A gantry's side beam must come off its columns for transport and go back to the same place. This part tops the column and receives the beam. Positions are from the column's axis, x across the beam.

- Below, it is welded to a 203 mm square tube and to gussets that reach 148 mm from the axis in y, at x = ±75.
- Above lies the beam's 300 mm square plate, 19 mm thick, with 13.5 mm holes at x ±128, y ±100 and 10 mm dowel holes at x ±128, y 0.
- The screws are tightened from above, with nobody holding nuts below.
- It must be possible to push the beam off its dowels.
- The joint carries 14 kN down and 3 kN sideways.
- Yearly need: 160.

With no nuts below, the plate itself has to hold the threads. 19 mm of S235 gives an M12 screw up to 1.6 diameters of thread and stays flat enough beside the welds.

At 300 mm square it matches the beam's plate, covers the gussets and leaves 22 mm from the outer hole centres to the edge. The holes at x = ±128 are clear of the tube, whose side is at 101.6 mm.

Two 10 mm dowel holes on the centre line bring the beam back to its place. Four M10 threads at x ±128, y ±125 take jacking screws that press on the beam's plate, which has no holes there. The outline is laser-cut with 5 mm corners and its edges are broken; the holes are drilled in a jig so that plates interchange until they are welded. The dowel holes are left out at first, here and in the beam's plate: welding would shift them by more than a reamer can true, and a drilled hole is too loose for a dowel. They are drilled and reamed to 10 H7 through both plates together once the welded beam is aligned and screwed down, so each beam then belongs to its own columns.

The model, in CadQuery:

```python
"""Head plate."""

import cadquery as cq

INCH = 25.4
PLATE = 0.75 * INCH
EDGE_BREAK = 0.4  # at 45 degrees, on the open cut edges of the steel pieces that are too large to tumble


def row(count, pitch, middle=0):
    return [middle + (k - (count - 1) / 2) * pitch for k in range(count)]


def grid(xs, ys):
    return [(x, y) for x in xs for y in ys]


def corners(wide, deep, x=0, y=0):
    return grid(row(2, wide, x), row(2, deep, y))


HEAD_PLATE = 300
PLATE_R = 10
HEAD_HOLE_X = 128
HEAD_SCREWS, HEAD_DOWELS, HEAD_JACKS = corners(2 * HEAD_HOLE_X, 200), grid(row(2, 2 * HEAD_HOLE_X), [0]), corners(2 * HEAD_HOLE_X, 250)


def break_edges(plate):
    """The outline and the openings of a plain plate, on both faces."""
    return plate.faces("|Z").edges().chamfer(EDGE_BREAK)


def make_head_plate():
    plate = (
        cq.Workplane("XY")
        .rect(HEAD_PLATE, HEAD_PLATE)
        .extrude(PLATE)
        .edges("|Z")
        .fillet(PLATE_R / 2)
    )
    return (
        break_edges(plate)
        .faces(">Z")
        .workplane(origin=(0, 0, PLATE))
        .pushPoints(HEAD_SCREWS)
        .hole(12)
        .pushPoints(HEAD_JACKS)
        .hole(10)
        .pushPoints(HEAD_DOWELS)
        .hole(10)
    )


result = make_head_plate()
```
